The part carries a spring clip to a moulding and pushes it onto a tab. Datum: the centre of its nose, at the underside.

- Clip: U-shaped spring steel, 0.8 mm wall, 5.6 mm wide, 8 mm high, 1 g. Its legs point forward. Put on by hand, it must stay there while the slide moves. Its lower edge belongs 1 mm above the datum.
- Tab: 4 mm thick, hanging from above to 1.3 mm over the datum. Nothing solid may pass under it.
- Push: 483 N.
- The arm behind has a slot 16 mm wide and 10 mm deep with 5 mm corner radii. Its end, 48 mm behind the nose, takes the thrust. An M6 thread lies 34.5 mm behind the nose.
- One of the station's two enters a pocket 18 mm wide, its floor 1 mm below the datum.
- 20 a year; contact with hard clips all day.

Hard clips would wear a soft nose, so the punch is O1 tool steel, milled, hardened to 58 HRC, ground flat and blackened. It is 48 x 15.8 x 10 mm: 0.2 mm narrower than its slot, with heel radii of 6 mm that clear the slot's corners. The thrust therefore goes into the slot's end and not into the screw.

The nose has a round-ended notch, 6 mm wide and 4.9 mm deep. It takes the clip's bow and keeps the legs pointing forward. Its floor is a ledge 1 mm up, which sets the clip's height. The ledge is only 0.7 mm wide, less than the clip's wall. Inside it the notch is open downward, so no steel runs under the tab.

A 3 x 4 mm magnet in a pocket drilled from the nose holds the clip. It sits 0.3 mm behind the notch's end wall, so steel does the pushing. The heel's flat end, 3.8 x 10 mm, takes the 483 N at 13 MPa.

The part in FreeCAD (millimetres):

```python
"""Side punch. The notch in its nose, at x = 0, takes the bow of a spring clip and keeps its legs pointing at the tab; a ledge sets the clip's height, and lets the tab pass."""

import FreeCAD as App
import Part
from FreeCAD import Vector

CLEARANCE = {4: 4.5, 5: 5.5, 6: 6.6, 8: 9.0}  # ISO 273 medium

CLIP_Z = 120
MAGNET_D, MAGNET_H, MAGNET_PLAY = 3, 4, 0.2  # keeps the clip in the notch; its pocket is wider by the play
CARRIAGE_Z = (20, 109)
ARM_T = 20
FINGER_L = 48
FINGER_W = 16
FINGER_T = 10
FINGER_SCREW = 34.5
FINGER_PLAY = 0.2
NOTCH_W, NOTCH_DEEP, MAGNET_SUNK = 6, 4.9, 0.3  # carries a spring clip; the steel, not the magnet, pushes it on
NOTCH_FLOOR = CLIP_Z - (CARRIAGE_Z[1] + ARM_T - FINGER_T)  # the clip stands on it
NOTCH_LEDGE = 0.7  # the floor is a ledge narrower than the clip's wall, so that it never runs under the moulding's tab
TAB_WAY_W, TAB_WAY_DEEP = NOTCH_W - 2 * NOTCH_LEDGE, NOTCH_DEEP - NOTCH_LEDGE


def slot(length, width, z, height):
    """A round-ended slot along x, centred on the z axis, from z upwards."""
    r = width / 2
    c = length / 2 - r
    a, b = Vector(-c, -r, z), Vector(c, -r, z)
    d, e = Vector(c, r, z), Vector(-c, r, z)
    outline = Part.Wire([
        Part.LineSegment(a, b).toShape(),
        Part.Arc(b, Vector(c + r, 0, z), d).toShape(),
        Part.LineSegment(d, e).toShape(),
        Part.Arc(e, Vector(-c - r, 0, z), a).toShape(),
    ])
    return Part.Face(outline).extrude(Vector(0, 0, height))


FINGER_HEEL_R = 5
FINGER_HALF = (FINGER_W - FINGER_PLAY) / 2
MAGNET_FLOOR = NOTCH_DEEP + MAGNET_SUNK + MAGNET_H  # from the nose

piece = Part.makeBox(FINGER_L, 2 * FINGER_HALF, FINGER_T, Vector(-FINGER_L, -FINGER_HALF, 0))
upright = [e for e in piece.Edges if abs(e.CenterOfMass.z - FINGER_T / 2) < 0.01]
piece = piece.makeFillet(FINGER_HEEL_R + 1, [e for e in upright if e.CenterOfMass.x < -FINGER_L + 0.01])
upright = [e for e in piece.Edges if abs(e.CenterOfMass.z - FINGER_T / 2) < 0.01]
piece = piece.makeFillet(1, [e for e in upright if e.CenterOfMass.x > -0.01 and abs(e.CenterOfMass.y) > FINGER_HALF - 0.01])

piece = piece.cut(slot(2 * NOTCH_DEEP, NOTCH_W, NOTCH_FLOOR, FINGER_T))
piece = piece.cut(slot(2 * TAB_WAY_DEEP, TAB_WAY_W, 0, NOTCH_FLOOR))
piece = piece.cut(Part.makeCylinder((MAGNET_D + MAGNET_PLAY) / 2, MAGNET_FLOOR, Vector(0, 0, FINGER_T / 2), Vector(-1, 0, 0)))
piece = piece.cut(Part.makeCylinder(CLEARANCE[6] / 2, FINGER_T, Vector(-FINGER_SCREW, 0, 0)))

result = piece
Part.show(result)
```
